An overhead shower hangs from this piece, which leads water down out of a horizontal brass tube, 26 mm outside and 23 mm inside. Measured from the tube's axis, its seat is a shallow recess in the underside, ending on a 24.1 mm circle, with a flat floor at 12.4 mm, pierced by a 12 mm hole; below, the head's female G 1/2 nut presses a flat washer on the piece's end face, which may lie at most 30 mm down. It must not stand up into the tube, where it would hold back water, and it bears 100 N downward or sideways and a 16 bar test, in view beside chrome-plated fittings. Yearly need: 50,000.

Since nothing may enter the tube's bore, the stub sits on the outside. Its 24 mm boss has a saddle of 13.05 mm radius, 0.05 mm clear of the tube for silver brazing, and a flat that rests on the recess's floor and sets the height. The joint covers about 339 mm² seen from below, so 100 N plus 181 N of water thrust load it to under 1 MPa.

The boss ends in a flat shoulder 14 mm below the axis, 1 mm under the tube. A neck of 18.2 mm, thinner than the thread's root, gives the thread room to run out. The G 1/2 thread ends at 26 mm in a flat face 3.1 mm wide for the washer.

The 12 mm bore matches the hole in the tube. At the neck, 100 N sideways on a 12 mm lever gives 1,200 / 480 = 2.5 MPa.

It is turned and threaded from CW617N brass bar, the saddle is milled from the side, and it is chromed after brazing.

CAD program (CadQuery, mm):

```python
"""Outlet stub. Saddle boss, neck and G 1/2 outlet, whose end face takes the head's washer; z = 0 lies on the tube's axis, and z points down."""

from math import radians, sqrt, tan
import cadquery as cq

G_MAJOR = 20.955
G_MINOR = 18.631
G_PITCH = 1.814
G_ANGLE = 55
G_ROOT = 0.3  # the rounded roots and crests are drawn as flats
ARM_D = 26
BRAZE_GAP = 0.05
BOSS_D = 24
SHOULDER_DROP = 14
OUTLET_L = 12
NECK_D = 18.2
NECK_L = 1.7
NECK_CHAMFER = 0.8
THREAD_TURNS = 7  # with run-in and run-out
OUTLET_BORE = 12
BOSS_SEAT_DEPTH = 0.6  # locates the boss on the tube
OUTLET_END = SHOULDER_DROP + OUTLET_L
NECK_END = SHOULDER_DROP + NECK_L
THREAD_FROM = NECK_END - G_ROOT
BOSS_SEAT_DROP = ARM_D / 2 - BOSS_SEAT_DEPTH
SADDLE_R = ARM_D / 2 + BRAZE_GAP
HORN_DROP = sqrt(ARM_D**2 - BOSS_D**2) / 2
OUTLET_CHAMFER = (G_MAJOR - NECK_D) / 2


def section(*corners):
    """Corners of a turned piece's half section, each given as (diameter, place on the axis)."""
    return [(d / 2, z) for d, z in corners]


def make_thread_groove():
    """One right-handed turn of the G 1/2 groove."""
    outside = G_MAJOR + G_ROOT
    mouth = G_ROOT + (outside - G_MINOR) * tan(radians(G_ANGLE / 2))
    path = cq.Wire.makeHelix(G_PITCH, G_PITCH, G_MINOR / 2)
    return (
        cq.Workplane("XZ")
        .polyline(section((G_MINOR, -G_ROOT / 2), (outside, -mouth / 2), (outside, mouth / 2), (G_MINOR, G_ROOT / 2)))
        .close()
        .sweep(path, isFrenet=True)
    )


groove = make_thread_groove()
saddle = (
    cq.Workplane("XZ")
    .circle(SADDLE_R)
    .extrude(BOSS_D, both=True)
    .intersect(cq.Workplane("XY").box(2 * SADDLE_R, 2 * BOSS_D, 2 * BOSS_SEAT_DROP))
)
stub = (
    cq.Workplane("XZ")
    .polyline(section(
        (OUTLET_BORE, HORN_DROP), (BOSS_D, HORN_DROP), (BOSS_D, SHOULDER_DROP), (NECK_D, SHOULDER_DROP),
        (NECK_D, NECK_END), (G_MAJOR, NECK_END + NECK_CHAMFER), (G_MAJOR, OUTLET_END - OUTLET_CHAMFER),
        (NECK_D, OUTLET_END), (OUTLET_BORE, OUTLET_END)))
    .close()
    .revolve()
    .cut(saddle)
)
for turn in range(THREAD_TURNS):
    stub = stub.cut(groove.translate((0, 0, THREAD_FROM + turn * G_PITCH)))

result = stub
```
